Two of these, side by side on a 30 mm steel hub, form the lever by which an actuator turns the seat of a child's walking frame through 90°. Measured from the hub's axis, each holds a 6 mm pin at 105 mm and takes half of the actuator's 1,500 N, at times square to the lever. At one end of the swing a fixed bolt head, 10.5 mm across, stands in the path, 37.5 mm from the axis and 30° to one side of the lever's centre line. Both are the same piece, so 120 are needed a year.

Half the pull, 750 N, acts on up to 105 mm, so each cheek is a flat beam that is loaded in its own plane. It is laser-cut from 4 mm S355, which welds to the steel hub.

A ring 4 mm wide surrounds the 30.1 mm bore and leaves room for the weld. The bolt head reaches to within 13.5 mm of the centre line, so that edge is hollowed to 11 mm there and clears it by 2.6 mm. The other edge stays out at 19 mm to make up the depth. At the hollow the cheek is 30 mm deep: 750 N × 77 mm over 600 mm³ gives 96 MPa, well under the steel's 355.

Toward the pin it narrows, to 19.4 mm at the hole's centre. The hole there is 6.3 mm, and the pin presses on it with 31 MPa.

The model, in CadQuery:

```python
"""Lever cheek. Hollowed on one edge, where it passes the bearing's bolt."""

import cadquery as cq

LEVER = 105
LEVER_T = 4
LEVER_HUB_D = 30

arm = (
    cq.Workplane("XY")
    .polyline([(0, -19), (40, -19), (LEVER + 9, -9), (LEVER + 9, 9), (28, 11), (10, 16), (0, 16)])
    .close()
    .extrude(LEVER_T)
    .edges("|Z and >X")
    .fillet(8)
    .edges("|Z")
    .edges(cq.selectors.NearestToPointSelector((40, -19, LEVER_T / 2)))
    .fillet(40)
    .edges("|Z")
    .edges(cq.selectors.NearestToPointSelector((28, 11, LEVER_T / 2)))
    .fillet(20)
)

cheek = (
    cq.Workplane("XY")
    .circle(LEVER_HUB_D / 2 + 4)
    .extrude(LEVER_T)
    .union(arm)
    .faces(">Z")
    .workplane(origin=(0, 0, LEVER_T))
    .hole(LEVER_HUB_D + 0.1)
    .pushPoints([(LEVER, 0)])
    .hole(2 * 3.15)
)

result = cheek
```
